A portal that holds castings for scanning stands on a turntable, and this is its base. One per station, 60 a year. Use the table's axis as datum, x along the portal. The platter is 395 mm across, flat, with M8 threads at x = ±105, y = 0 and reamed holes for 10 mm dowels at x = ±72, y = -3. Two uprights, each 60 mm in x by 30 mm in y, stand at x = ±210, y = 30. Each has two M8 threads in its lower end, 32 mm apart in x, and two 6 mm dowels, 16 mm apart in y. The portal is 801 mm high, carries a 10 kg casting, and may get a push of 100 N at the top. Operators lift it off by hand to make room for larger parts. It must return to the same place, and turning it must not sweep beyond 260 mm from the axis.

It is lifted by hand, so weight decides the material. A bar of 485 x 120 x 27 mm weighs 4.2 kg in 6061 and would weigh over 12 kg in steel. Its corners sweep 250 mm.

A 100 N push at 801 mm tips with 80 N m. The bar's edge is 60 mm from the line of the two M8 screws, so they share about 1,330 N, which is little for M8.

I mill it from flat bar. The screws that hold the uprights come from below, so their heads are sunk 8.6 mm and the foot lies flat on the platter. The two that hold the foot are sunk from above, where a key reaches them.

The 10 mm dowels are pressed into the foot and lift off with it, leaving the platter flat. As they lie 3 mm off the axis, a foot turned half round would miss its holes by 6 mm, so it goes on one way only. Its top edges have a 1 mm chamfer for the hands.

The part in CadQuery (millimetres):

```python
"""Fixture foot."""

import cadquery as cq

CLEAR = {2: 2.4, 3: 3.4, 4: 4.5, 5: 5.5, 6: 6.6, 8: 9, 10: 11, 12: 12.5, 16: 18}
COUNTERBORE = {3: 6.5, 4: 8, 5: 10, 6: 11, 8: 15, 10: 18}
SINK_M8 = 8.6
FOOT = (485, 120, 27)  # heights from the top of the platter
FOOT_SCREW_X = 105
FOOT_PIN_X = 72
FOOT_PIN = 10
FOOT_EDGE = 1
FOOT_PINS = [(side * FOOT_PIN_X, -3) for side in (-1, 1)]  # off the table's axis, so that the fixture goes on one way round only
UPRIGHT_X = 210
UPRIGHT_Y = 30
UPRIGHT_SCREWS = 32
FRAME_PIN = (6, 30)
UPRIGHT_PINS = 16


def pair(x):
    return [(-x, 0), (x, 0)]


def around(centre, spots):
    return [(centre[0] + x, centre[1] + y) for x, y in spots]


UPRIGHT_SCREW_X = [side * UPRIGHT_X + step * UPRIGHT_SCREWS / 2 for side in (-1, 1) for step in (-1, 1)]
UPRIGHT_DOWELS = [(0, side * UPRIGHT_PINS / 2) for side in (-1, 1)]
FOOT_DOWELS = [spot for x, _ in pair(UPRIGHT_X) for spot in around((x, UPRIGHT_Y), UPRIGHT_DOWELS)]

foot = (
    cq.Workplane("XY")
    .box(*FOOT, centered=(True, True, False))
    .faces(">Z").edges().chamfer(FOOT_EDGE)
    .faces(">Z").workplane(origin=(0, 0, 0))
    .pushPoints(pair(FOOT_SCREW_X)).cboreHole(CLEAR[8], COUNTERBORE[8], SINK_M8)
    .faces(">Z").workplane(origin=(0, 0, 0))
    .pushPoints(FOOT_PINS).hole(FOOT_PIN)
    .faces(">Z").workplane(origin=(0, 0, 0))
    .pushPoints(FOOT_DOWELS).hole(FRAME_PIN[0])
    # seen from below, y runs the other way
    .faces("<Z").workplane(origin=(0, 0, 0))
    .pushPoints([(x, -UPRIGHT_Y) for x in UPRIGHT_SCREW_X]).cboreHole(CLEAR[8], COUNTERBORE[8], SINK_M8)
)

result = foot
```
